Two planetary stages in a wheel hub drive the same internal gear, which turns the cast aluminium hub shell. Design that gear, 80 a year.

- Datum: the shell's shoulder, against which the gear rests. The bore round it is 180; the cover ends 35.3 from the shoulder.
- Planets: three a stage, module 1.5, 42 teeth, 20° pressure angle, on a radius of 49.5, round suns of 24 teeth. They run from 1 to 11 and from 22 to 34.
- Three 4 mm dowels stand 6 out of the shoulder at radius 86.5, evenly spaced.
- Peak torque into the shell: 140 N m, of which 118 comes from the farther stage.
- The hub may warm by 60 K, and the drive must not slip or the gear jam.
- Grease-lubricated and sealed.

The planets fix the count: 24 + 2 x 42 = 108 teeth. One ring 35 wide spans both stages, turned from hollow 42CrMo4 bar and cut right through on a gear shaper, so both stages run in the same teeth. A broach of this size would not pay at 80 a year.

An ordinary press fit of 0.08 would come loose here. At 60 K the aluminium bore grows about 0.1 more than the steel. So the ring is a slip fit with 0.1 play, and the dowels drive. Each takes 140 / 0.0865 / 3 = 540 N, about 22 MPa on the slot's flank.

The slots are 4.1 wide, 6.5 deep and open outward. Being radial, they let shell and ring grow differently while still centring the drive. Each lies behind a tooth and not behind a gap, where the rim is thicker. Outside the roots about 7 mm of steel remains. The cover leaves 0.3 of end play.

The model, in build123d:

```python
"""Ring gear. Slides in cold and is turned until it drops onto its dowels; the cover's spigot keeps it there.

z = 0 is the face toward the cover; the slotted face at z = 35 rests on the shell's shoulder."""

import math
from build123d import *

MODULE, SUN_TEETH, PLANET_TEETH, BACKLASH = 1.5, 24, 42, 0.1
RING_TEETH = SUN_TEETH + 2 * PLANET_TEETH
PLANET_ANGLES = (0, 120, 240)
RING_R, RING_Z, RING_WIDTH = 90, -31, 35
DOWEL, DOWEL_OUT, DOWEL_R, RING_PLAY = (4, 16), 6, 86.5, 0.1  # three dowels drive the shell from radial slots of the ring gear, hot or cold


def around(radius, z, angles):
    return [Rot(0, 0, angle) * Pos(radius, 0, z) for angle in angles]


def chamfered(points):
    """The corners of an outline; a third number chamfers that corner."""
    corners = []
    for k, (a, b, *size) in enumerate(points):
        for near in (points[k - 1], points[(k + 1) % len(points)]) if size else ():
            share = size[0] / math.dist((a, b), near[:2])
            corners.append((a + (near[0] - a) * share, b + (near[1] - b) * share))
        if not size:
            corners.append((a, b))
    return corners


def section(points, plane=Plane.XZ):
    with BuildSketch(plane) as sketch:
        Polygon(*chamfered(points), align=None)
    return sketch.sketch


def gear_points(teeth, thickness, root, tip):
    """For each tooth, three points up one involute flank and three down the other."""
    pitch_r = MODULE * teeth / 2
    base = pitch_r * math.cos(math.radians(20))
    involute = lambda r: math.tan(math.acos(min(1, base / r))) - math.acos(min(1, base / r))
    flank = [(r, thickness / 2 / pitch_r + involute(pitch_r) - involute(r)) for r in (root, pitch_r, tip)]
    spots = [(r, -half) for r, half in flank] + flank[::-1]
    return [[(r * math.cos(a + k * math.tau / teeth), r * math.sin(a + k * math.tau / teeth)) for r, a in spots] for k in range(teeth)]


def gear(points):
    with BuildSketch() as sketch:
        with BuildLine():
            for tooth, following in zip(points, points[1:] + points[:1]):
                ThreePointArc(*tooth[:3])
                Line(*tooth[2:4])
                ThreePointArc(*tooth[3:])
                Line(tooth[5], following[0])
        make_face()
    return sketch.sketch


RING_STOP_Z = RING_Z + RING_WIDTH
DOWELS, RING_AT = around(DOWEL_R, RING_STOP_Z, PLANET_ANGLES), Pos(0, 0, RING_Z) * Rot(0, 0, 180 / RING_TEETH)
RING_TIP_R = MODULE * (RING_TEETH / 2 - 0.9)


def ring_points():
    return gear_points(RING_TEETH, math.pi * MODULE / 2 + BACKLASH, RING_TIP_R, MODULE * (RING_TEETH / 2 + 1.25))


RING_OUTSIDE = [(RING_R - RING_PLAY / 2, 0), (RING_R - RING_PLAY / 2, RING_WIDTH, 1)]
RING_SLOTS = [RING_AT.inverse() * at for at in DOWELS]
RING_SLOT = (DOWEL[0] + RING_PLAY, DOWEL_OUT + 0.5, 0.3)  # width, depth, and how far it runs on inward

width, depth, run_on = RING_SLOT
with BuildPart() as ring:
    revolve(section([(0, 0), *RING_OUTSIDE, (0, RING_WIDTH)]), Axis.Z)
    extrude(gear(ring_points()), RING_WIDTH, mode=Mode.SUBTRACT)
    with BuildSketch(*RING_SLOTS):
        with Locations((width - run_on, 0)):
            SlotCenterToCenter(2 * width, width)
    extrude(amount=-depth, mode=Mode.SUBTRACT)

result = ring.part
```
